Each landing leg of our quadcopter plugs into a fitting on the body's upright flank, and I'd like you to draw that fitting. Datum: the centre of its mouth, 14.5 mm outboard of the flank. The leg's axis rises inward through it, 20° off vertical.

The leg ends in a spigot of 15.94 mm diameter that enters 15 mm. A 3 mm cross pin, 22 mm long, runs fore and aft through it, 6 mm above the mouth, and keeps the skid straight. The spigot's shoulder seats on the mouth, and a hand-turned collar with an M24 x 1 internal thread, 6 mm long, pulls it home. Behind the flank are M2.5 threads 15 mm fore and aft, at 15.5 and 33.5 mm above the datum. The collar is 26.8 mm across and reaches 9 mm above the mouth; it has room to turn because the flank ends 9.5 mm above the datum, and the body slopes away inward below that.

Worst landing: 100 N upward on the skid's tip, 168 mm ahead of the leg and 105.5 mm outboard of the flank. Outdoor use. 240 a year.

The tip load twists the fitting on the flank with 100 N x 168 mm = 16.8 N m. The four screws lie 17.5 mm from their common centre, so each takes 16,800 / (4 x 17.5) = 240 N sideways, plus 25 N of the lift itself. The load also pries at the flange's top edge and pulls each lower screw with up to 100 x 105.5 / (2 x 22) = 240 N. M2.5 screws carry both. A flange 36 mm wide and 3 mm thick spreads this over the flank.

The body is 6061. Thread and bore are turned on the leg's tilted axis; flange, sloping roof and back are then milled from the same slug. The bore is 16 mm wide and 16 deep, so the spigot's shoulder seats before its end touches.

Slots 3.1 mm wide run 8.1 mm up from the mouth and take the cross pin with 0.6 mm to spare above it. Above 13 mm the round body becomes a square-sided neck that runs into the flange. A pocket in the back, 7.5 mm deep, removes metal above the bore.

The model, in build123d:

```python
"""Leg socket. Its origin is the middle of its mouth; the leg leaves it at the splay angle."""

from math import cos, radians, sin
from build123d import *

SKID_Y, SKID_Z, LEG_SPLAY = 166.5, 10.5, 20
HALF_WIDTH = 61
LEG_SCREWS = [(x, z) for x in (-15, 15) for z in (276, 294)]
LEG_MOUTH = 266
LEG_THREAD, LEG_SOCKET_BORE, LEG_NECK, LEG_FLANGE = (24, 1), (16, 16), 13, (18, 3, 298)  # M24 x 1
LEG_ROOF = 38  # degrees between the socket's sloping top and the upright flank
LEG_POCKET, LEG_POCKET_Z = (19, 10.5, 7.5), 284.8  # in the socket's back
LEG_KEY_SLOT = (3.1, 8.1)


def outline(points, plane=Plane.XY, radius=0):
    """A closed polygon on a plane, its corners rounded if asked."""
    with BuildSketch(plane) as sketch:
        with BuildLine():
            Polyline(*points, close=True)
        make_face()
        if radius:
            fillet(sketch.vertices(), radius)
    return sketch.sketch


def half_section(outside, inside=None):
    """The half section of a turned piece, to be revolved about z."""
    inside = inside or [(0, outside[0][1]), (0, outside[-1][1])]
    return outline([*outside, *inside[::-1]], Plane.XZ)


def turned(outside, inside=None):
    with BuildPart() as piece:
        revolve(half_section(outside, inside), Axis.Z)
    return piece.part


def block(x0, x1, y0, y1, z0, z1):
    return Solid.make_box(x1 - x0, y1 - y0, z1 - z0, Plane((x0, y0, z0)))


def rod(d, start, way, length):
    return Solid.make_cylinder(d / 2, length, Plane(start, z_dir=way))


SIDES = [Rot(0, 0, 0), Rot(0, 0, 180)]
LEGS = [side * Pos(0, -SKID_Y, SKID_Z) * Rot(-LEG_SPLAY, 0, 0) for side in SIDES]
MOUTHS = [leg * Pos(0, 0, LEG_MOUTH) for leg in LEGS]
LEG_START = MOUTHS[0].position

wall, tilt = -HALF_WIDTH - LEG_START.Y, Rot(-LEG_SPLAY, 0, 0)
half, thick, top = LEG_FLANGE[0], LEG_FLANGE[1], LEG_FLANGE[2] - LEG_START.Z
r = LEG_THREAD[0] / 2
with BuildPart() as socket:
    add(tilt * turned([(r - 0.7, 0), (r, 0.7), (r, 50)]))
    add(tilt * block(-r, r, 0, 20, LEG_NECK, 50))
    split(bisect_by=Plane((0, wall - thick, top), z_dir=(0, -cos(radians(LEG_ROOF)), sin(radians(LEG_ROOF)))), keep=Keep.BOTTOM)
    with BuildSketch(Plane.XZ.offset(-wall)):
        with Locations((0, top)):
            RectangleRounded(2 * half, 40, 2.5, align=(Align.CENTER, Align.MAX))
    flange = extrude(amount=thick, mode=Mode.PRIVATE)
    add(flange & (tilt * block(-30, 30, -30, 30, LEG_NECK, 60)))
    add(block(-30, 30, wall, 50, -10, 60), mode=Mode.SUBTRACT)
    add(block(-30, 30, -30, 50, top, 60), mode=Mode.SUBTRACT)
    add(tilt * turned([(8.5, 0), (LEG_SOCKET_BORE[0] / 2, 0.5), (LEG_SOCKET_BORE[0] / 2, LEG_SOCKET_BORE[1])]), mode=Mode.SUBTRACT)
    with BuildSketch(Plane.YZ.rotated((-LEG_SPLAY, 0, 0))):
        SlotOverall(2 * LEG_KEY_SLOT[1], LEG_KEY_SLOT[0], rotation=90)
    extrude(amount=r + 1, both=True, mode=Mode.SUBTRACT)
    with BuildSketch(Plane.XZ.offset(-wall)):
        with Locations((0, LEG_POCKET_Z - LEG_START.Z)):
            RectangleRounded(*LEG_POCKET[:2], 3.1)
    extrude(amount=LEG_POCKET[2], mode=Mode.SUBTRACT)
    for x, z in LEG_SCREWS:
        add(rod(2.9, (x, wall, z - LEG_START.Z), (0, -1, 0), thick), mode=Mode.SUBTRACT)

result = socket.part
```
